In the shoulder joint of the milking arm, two 6207 ball bearings sit in one hub on a fixed pin of 35. Their outer rings rest on hub shoulders 86 apart. We need the piece that keeps the inner rings the same distance apart when the stack is clamped along the pin; the M10 bolt that clamps it can pull with up to 20 kN.

The inner rings measure 46 outside, and the bearings' seals begin just beyond that. The hub's bore round your part is 64. The pin is pushed through last, from one end, after the bearings are in. Two thin locating rings with a 42.2 bore will be welded onto your part. Grease and some damp get in there. 1,000 a year.

Length matters most. If this piece is shorter than the 86 between the hub's shoulders, the clamp loads the balls sideways; if longer, the hub has end play. So it is a plain tube turned to 86, with both ends faced square in the lathe. The last facing comes after the locating rings are welded on, because the welds pull the tube a little short and out of square. Leave it 1 mm long until then, and finish it to between 86.03 and 86.08, so that it is still no shorter than 86 under the bolt.

The outside is 42, which suits the locating rings and stays inside the 46 of the inner rings, so it never rubs on a seal. The bore is 36, half a millimetre clear all round the pin, so the pin passes without scraping. That leaves a 3 mm wall.

The end area is pi x 39 x 3 = 368 mm², so 20 kN gives 54 MPa. That shortens the tube by 54 / 200,000 x 86 = 0.02 mm, which the finished length allows for. I turn it from 304 tube, which doesn't rust in the damp and welds to the rings.

The part in build123d (millimetres):

```python
"""Reach tube."""

from collections import namedtuple
from build123d import *

Joint = namedtuple("Joint", "bore outside width inner hub_d hub_l gap collar seal")  # bearing sizes, hub, half the room between the cheeks, the pin's shoulder and sleeve, and the room for a lip seal
REACH_JOINT = Joint(35, 72, 17, 46, 90, 120, 70, 42, 0)


def pipe(d, wall, length):
    """Round tube along z."""
    with BuildSketch() as ring:
        Circle(d / 2)
        Circle(d / 2 - wall, mode=Mode.SUBTRACT)
    extrude(ring.sketch, length)


def distance_tube(j):
    pipe(j.collar, 3, j.hub_l - 2 * (j.width + j.seal))


with BuildPart() as p:
    distance_tube(REACH_JOINT)

result = p.part
```
